Two stacked circuit boards ride between the side plates of a small tracked robot on this part, which also ties the plates together against 52 N of spreading pull. The plates' inner faces are 250 mm apart, each with two holes for M4 screws 22 mm fore and aft of the part's middle; from that middle (x across, y forwards) the lower board fixes at (-20.3, -24.1), (31.8, -19.1) and (31.8, 8.9), the upper at (±61, ±32), all M3, and a fuse under the upper board at (46, 11) must be reached by hand from below. Within 100 mm of the middle nothing may hang more than 3 mm below the screws' line, the surroundings are dry but dusty, and 1,000 are made a year.

A bent sheet does both jobs: a flat top for the boards and a tab at each end for the screws. I laser cut it from 2 mm 5052 aluminium, bend both tabs down and anodise it black.

The top is 76 mm wide, which leaves 3.9 mm of metal outside the upper board's post holes. It stands 12.5 mm above the screws, so its underside keeps well clear of the height limit. The tabs are 22 mm deep. Two 5.4 mm holes in each take M4 clinch nuts, so the screws go in from outside with no loose nut to hold, and the pair keeps the carrier level.

Seven 4.2 mm holes take clinch posts for the boards. A 72 x 48 mm window under the fuse lets the fingers through to pull it. It leaves 28 mm of sheet beside it, and 19.6 mm at the two post holes there. The pull acts 11.5 mm below the sheet's middle, so the stress at those holes is 52 x 11.5 / (19.6 x 2² / 6) = 46 MPa.

The model, in CadQuery:

```python
"""Board carrier."""

import cadquery as cq

SHEET = 2  # thickness of the carrier
PLATE = 2.5  # thickness of a side plate
PLATE_IN = 125  # inner face of a side plate
PLATE_OUT = PLATE_IN + PLATE
CLINCH_NUTS = {3: (4.2, 6.3, 1.5), 4: (5.4, 7.9, 2)}  # self-clinching nuts and posts: hole, body, height
M3_CLINCH, M4_CLINCH = CLINCH_NUTS[3][0], CLINCH_NUTS[4][0]
TRAY_RISE = 12.5
TRAY_TAB = 22
TRAY_SCREWS = (-22, 22)
TRAY_WINDOW_R = 6
CARRIER_W, FUSE_WINDOW, FUSE_WINDOW_X = 76, (72, 48), 74  # a hand reaches the fuse from below through this window
UNO_HOLES = [(-20.32, -24.13), (31.75, -19.05), (31.75, 8.89)]
BOARD_L = 130
BOARD_W = 72
BOARD_POSTS = [(s * (BOARD_L / 2 - 4), e * (BOARD_W / 2 - 4)) for s in (-1, 1) for e in (-1, 1)]


def cross_member(thickness, width, rise, tab):
    """Spans between the plates, with a tab turned down at each end; its top lies at z = rise."""
    outside = (
        cq.Workplane("XY")
        .box(2 * PLATE_IN, width, tab, centered=(True, True, False))
        .edges("|Y and >Z")
        .fillet(2 * thickness)
        .translate((0, 0, rise - tab))
    )
    inside = (
        cq.Workplane("XY")
        .box(2 * (PLATE_IN - thickness), width, tab, centered=(True, True, False))
        .edges("|Y and >Z")
        .fillet(thickness)
        .translate((0, 0, rise - thickness - tab))
    )
    return outside.cut(inside)


def tray(width, window, window_xs):
    """Two clinch nuts in each tab keep it level; they lie at z = 0."""
    member = cross_member(SHEET, width, TRAY_RISE, TRAY_TAB)
    screws = (
        cq.Workplane("YZ")
        .pushPoints([(v, 0) for v in TRAY_SCREWS])
        .circle(M4_CLINCH / 2)
        .extrude(PLATE_OUT, both=True)
    )
    windows = (
        cq.Workplane("XY", origin=(0, 0, TRAY_RISE))
        .pushPoints([(x, 0) for x in window_xs])
        .rect(*window)
        .extrude(-SHEET)
        .edges("|Z")
        .fillet(TRAY_WINDOW_R)
    )
    return member.edges("|X and <Z").fillet(2).cut(screws).cut(windows)


plain_tray = tray(CARRIER_W, FUSE_WINDOW, (FUSE_WINDOW_X,))
carrier = (
    plain_tray.copyWorkplane(cq.Workplane("XY", origin=(0, 0, TRAY_RISE)))
    .pushPoints(UNO_HOLES + BOARD_POSTS)  # for M3 clinch posts
    .hole(M3_CLINCH, SHEET)
)

result = carrier
```
